- Job: close the back of a welding robot's elbow, through which a motor is fitted and a hose sleeve sticks out.
- Datum: the point where the sleeve's axis crosses the elbow's machined pad; x runs up the pad, y across it.
- The pad is 160 by 86 mm with 34 mm corners, its centre at x = −32.
- M4 threads, 10 mm deep, at (28, ±30), (−28, ±35.5) and (−84, ±35.5).
- The sleeve is 56 mm outside. Its axis leans 30° from the pad's normal, and it shifts towards −x as it leaves the pad.
- A foam seal on the pad is held to 1 mm by steel rings and grips the sleeve.
- The lid must not touch the sleeve, which is pulled out for renewal.
- Spatter and dust, IP54. 400 a year.

The one awkward feature is the hole for a round sleeve that passes at 30°. In a thin plane it would be an ellipse, 56 mm wide and 56 / cos 30° = 64.7 mm long. A laser cuts square to the sheet, so a 3 mm lid needs another 0.9 mm at each end for the sleeve's slant through its thickness. With 0.8 mm of play at the ends of both axes, the hole becomes 57.6 by 68.0 mm.

Half that play is too tight. With 0.4 mm at the ends, the ellipse leaves only 0.2 mm to the sleeve between the axes, and the 4.5 mm screw holes let the lid shift by 0.25 mm, so it can touch. With 0.8 mm, the tightest spot has 0.6 mm, and keeps 0.35 mm with the lid fully shifted.

It also has to move. The lid's middle lies 2.5 mm above the pad, so the hole's centre goes 1.5 mm down from the datum. The foam closes the play that is left.

Laser-cut 5052 aluminium, painted, gives this shape without a machined bore. At 3 mm it stays flat between six screws, and M4x12 screws keep 8 mm of thread. The outline copies the pad.

The model, in build123d:

```python
"""Rear lid. Its underside is at z = 0, 1 mm above the pad; x and y start from the datum."""

import math
from build123d import *

GASKET_GAP = 1
LID_THICK = 3.04
REAR_LID = (160, 86, 34)
REAR_LID_DOWN = 32
REAR_LID_LEAN = 30
REAR_LID_SCREWS = [Pos(x, way * y, 0) for x, y in ((28, 30), (-28, 35.5), (-84, 35.5)) for way in (1, -1)]
SLEEVE = 56
CLEARANCE = {3: 3.4, 4: 4.5, 5: 5.5, 6: 6.6, 8: 9, 10: 11, 16: 18}


def holes_at(places, d):
    with Locations(*[(p.position.X, p.position.Y) for p in places]):
        Circle(d / 2, mode=Mode.SUBTRACT)


low = GASKET_GAP
thick = LID_THICK
screws = CLEARANCE[4]
play = 0.8  # at the ends of the hole's axes; between them 0.6 is left to the sleeve

lean = math.radians(REAR_LID_LEAN)
with BuildPart() as sheet:
    with BuildSketch():
        with Locations((-REAR_LID_DOWN, 0)):
            RectangleRounded(*REAR_LID)
        holes_at(REAR_LID_SCREWS, screws)
        with Locations((-(low + thick / 2) * math.tan(lean), 0)):
            Ellipse(SLEEVE / 2 / math.cos(lean) + thick / 2 * math.tan(lean) + play, SLEEVE / 2 + play, mode=Mode.SUBTRACT)
    extrude(amount=thick)

result = sheet.part
```
